Design the axle stub that carries one guide roller of a two-stage lifting mast. It sits in a hole in a steel web, 14 or 15 mm thick, and stands out into a facing channel.

Distances are from the web's outer face:

- Web hole: 25 mm.
- Roller: a sealed ball bearing, 35 x 91.8 x 25 mm. The channel's flanges begin 2 mm out and its web lies 38 mm out.
- A side-thrust insert, 20 mm across and 14 mm long, sits in the stub's end. Its small roller stands 1.5 mm proud and needs 0.5 mm of play to the channel's web.
- Radial load: 15 kN at the roller's middle.
- Another roller may run over the back of the web, so nothing may stand out there.
- The roller must be replaceable.

1,600 a year.

A round piece with all its fits on one axis is lathe work, and S355 welds well to the web.

The 24.8 mm spigot is 14 mm long, as thick as the thinner web; after welding it's ground flush at the back. A 45 mm collar, 6 mm thick, covers the hole and brings the roller's full width between the flanges. That puts the load 18.5 mm from the web: 15 kN makes 278 N m, and the spigot alone would see 185 MPa. The weld shares it.

The 35 mm seat takes the bearing, and a circlip in a 33 mm groove holds it, so a worn roller comes off without cutting.

The stub ends 36 mm out, which is the channel's 38 mm less the insert's 1.5 mm and the play. The insert is pressed into a bore 14 mm deep. The seats are masked when the weldment is coated.

The model, in build123d:

```python
"""Roller stub."""

from functools import cache
from build123d import *

RAIL_T = 14
ROLLER_W = 25
STUB_D = 35
STUB_COLLAR = 6
STUB_L = 36
TIGHT = 0.01


def outline(*corners):
    """A closed outline; a corner is (u, v), or (u, v, radius)."""
    with BuildSketch() as sketch:
        Polygon(*[c[:2] for c in corners], align=None)
        for c in corners:
            if len(c) > 2:
                fillet(sketch.vertices().sort_by_distance((*c[:2], 0))[0], c[2])
    return sketch.face() if sketch.face().normal_at().Z > 0 else -sketch.face()


def section(*corners):
    """Half of a round piece, about z; a corner is (radius, z), or (radius, z, chamfer)."""
    points = []
    for before, corner, after in zip(corners[-1:] + corners[:-1], corners, corners[1:] + corners[:1]):
        here = Vector(corner[:2])
        points += [tuple(here + (Vector(n[:2]) - here).normalized() * corner[2])[:2] for n in (before, after)] if len(corner) > 2 else [corner]
    return Plane.XZ * outline(*points)


@cache
def make_roller_stub():
    """The spigot fills the rail's web and is ground flush after welding, since the carriage's thrust rollers run over it."""
    r, groove = STUB_D / 2, STUB_COLLAR + ROLLER_W
    with BuildPart() as stub:
        revolve(section((0, -RAIL_T), (12.4, -RAIL_T, 1), (12.4, 0), (22.5, 0), (22.5, STUB_COLLAR), (r, STUB_COLLAR), (r, groove), (16.5, groove), (16.5, groove + 1.6), (r, groove + 1.6), (r, STUB_L, 0.8),
                        (10 - 2 * TIGHT, STUB_L, 0.5), (10 - 2 * TIGHT, STUB_L - 14), (0, STUB_L - 14)), Axis.Z)
    return stub.part


result = make_roller_stub()
```
